- Locates a lift-off deck on a field rover by fitting over one fixed pin. A second pin elsewhere stops the deck from turning.
- Datum: the pin's axis; height 0 is where the pin leaves its steel lug.
- Pin: 24 mm across up to height 13 mm, then a cone to a 3 mm tip at height 29 mm.
- Deck beam: an aluminium tube with its upright inner face at x = 22 mm, running along y, from height 7 to 32 mm. Its lower corner is rounded to 3 mm. The part hangs from this beam.
- Deck sheet: underside at height 32 mm.
- Load: about 320 N sideways, when the rover stops or is shoved.
- The deck is lowered by hand and often starts off-centre.
- The welded frame places the pin only to a millimetre or two.
- One a year.

The deck needs a hole that drops over the pin easily and then leaves little play. A 25 mm hole over a 24 mm pin leaves half a millimetre all round. The pin's cone catches the hole from up to 11 mm aside.

The plate is 3 mm 5052, laser cut, 52 mm wide and 100 mm long. Its long edge lies on the beam's inner face, just above the rounded corner, and is welded there. At that height, 10 to 13 mm, the hole sits on the last of the pin's full diameter.

It is welded with the deck lying on the frame and the plate already over its pin, so the frame's error drops out. No accurate hole has to be drilled in the deck.

The load is small: 320 N over 24 × 3 mm is 4.4 MPa. The narrowest strip beside the hole is 9.5 mm, on the welded side.

The model, in CadQuery:

```python
"""Deck hole plate. The origin is on the pin's axis; z = 0 is the plate's underside, which lies at height 10 mm."""

import math
import cadquery as cq

TUBE = 25
FRAME_W = 560
CROSS_L = FRAME_W - 2 * TUBE
LUG_W = 40
LUG_X = (CROSS_L - LUG_W) / 2
PINS_AT = [(LUG_X, -130), (-LUG_X, 80)]  # unlike, so that the deck fits one way round only
SKIN = 2
WALL_X = FRAME_W / 2 + SKIN
BEAM_L = 2 * (WALL_X - TUBE)
GUIDE_W = 52
GUIDE_L = 100
GUIDE_Y = 105
PIN_HOLE = 25
PLATE_T = 3

x, y = PINS_AT[0]

plate = (
    cq.Workplane("XY")
    .center(math.copysign(BEAM_L / 2 - GUIDE_W / 2, x) - x, math.copysign(GUIDE_Y, y) - y)
    .rect(GUIDE_W, GUIDE_L)
    .extrude(PLATE_T)
    .edges("|Z")
    .fillet(3)
    .cut(cq.Workplane("XY").circle(PIN_HOLE / 2).extrude(PLATE_T))
)

result = plate
```
